The rotor of a servo motor has a steel core in two lengths, pressed on the shaft face to face. We want one design for both: 100,000 a year.

- Shaft seat: 16 s6, 52 mm long for the pair.
- Each length carries eight arc magnets, 22.4 mm long and 38 degrees wide, 13.03 mm in inner radius, bonded on. They must be evenly spaced and end within 22.5 mm of the middle joint.
- The magnets of one length must sit 7.5 degrees round from those of the other, without a fixture.
- The core is part of the magnets' flux path.
- Peak torque is 3.8 N m and top speed 5,000 rpm.
- The finished rotor is balanced by removing metal, which must not touch the magnets.
- Beyond the magnets, keep within 29 mm diameter, since the stator's terminal blocks stand there.

Every detail here can be pressed along one axis, so the part is sintered steel, and only its 16 mm bore is reamed.

The body is 26 mm in diameter, which leaves 0.03 mm for glue. Eight ribs, 1.5 mm wide and 0.6 mm high, fill most of the 7-degree gaps and space the magnets. At the outer end a collar of 27.2 mm, 3.5 mm long, stops them and gives metal to drill for balance.

On the joint face, a 1.9 mm dog and a matching pit lie opposite each other at 10.5 mm radius. The magnets' places are turned 3.75 degrees from that line. When one piece is flipped to face the other, dog enters pit and the two offsets add up to 7.5 degrees. The two must be joined like this first and pressed on the shaft as a pair: a piece pressed on by itself grips long before its dog, only 1 mm high, reaches the pit, and the dog could not turn it into line.

The press fit carries the torque. At its loosest, 0.01 mm, pressure is about 29 MPa, and 24 mm of seat holds 0.1 × 29 × π × 16² / 2 × 24, or 28 N m, before roughness is taken off.

The part in FreeCAD (millimetres):

```python
"""Rotor core."""

import math
import FreeCAD as App
import Part
from FreeCAD import Vector

BREAK = 0.3
TEETH = 12
SHEETS = 90
SHEET_T = 0.5
STACK_L = SHEETS * SHEET_T
POLES = 8
SKEW = 180 / math.lcm(TEETH, POLES)  # half a cogging period, so that the halves cancel each other
CORE_D = 26
CORE_BORE = 16
POLE_RIB_W = 1.5
POLE_RIB_H = 0.6
BALANCE_L = 3.5
DOG_R, DOG_D, DOG_H, DOG_PLAY, DOG_DRAFT = 10.5, 1.9, 1, 0.05, 10

CORE_L = STACK_L / 2 + BALANCE_L
POLE_ANGLES = [SKEW / 2 + k * 360 / POLES for k in range(POLES)]
BALANCE_R = CORE_D / 2 + POLE_RIB_H


def drafted_pin(radius, height, base, direction):
    """A round pin that narrows by the dog's draft from its base."""
    tip = radius - height * math.tan(math.radians(DOG_DRAFT))
    return Part.makeCone(radius, tip, height, base, direction)


def make_rotor_core():
    """One half of the core. Ribs space the magnets, and the collar stops them and is drilled to balance the rotor.
    Two halves meet face to face, dog in pit, which sets their skew."""
    # magnet seats: a ring below the collar, interrupted by the ribs
    seats = Part.makeCylinder(BALANCE_R + 1, STACK_L / 2).cut(Part.makeCylinder(CORE_D / 2, STACK_L / 2))
    for k in range(POLES):
        rib = Part.makeBox(CORE_D, POLE_RIB_W, STACK_L / 2, Vector(0, -POLE_RIB_W / 2, 0))
        rib.rotate(Vector(0, 0, 0), Vector(0, 0, 1), k * 360 / POLES)
        seats = seats.cut(rib)
    core = Part.makeCylinder(BALANCE_R, CORE_L).cut(seats)
    core.rotate(Vector(0, 0, 0), Vector(0, 0, 1), POLE_ANGLES[0] + 180 / POLES)

    # bore, with both ends broken
    bore = CORE_BORE / 2
    core = core.cut(Part.makeCylinder(bore, CORE_L))
    rims = [e for e in core.Edges if isinstance(e.Curve, Part.Circle) and abs(e.Curve.Radius - bore) < 1e-6]
    core = core.makeChamfer(BREAK, rims)

    # dog and pit
    core = core.fuse(drafted_pin(DOG_D / 2, DOG_H, Vector(0, DOG_R, 0), Vector(0, 0, -1)))
    core = core.cut(drafted_pin(DOG_D / 2 + DOG_PLAY, DOG_H + 2 * DOG_PLAY, Vector(0, -DOG_R, 0), Vector(0, 0, 1)))
    return core


result = make_rotor_core()
Part.show(result)
```
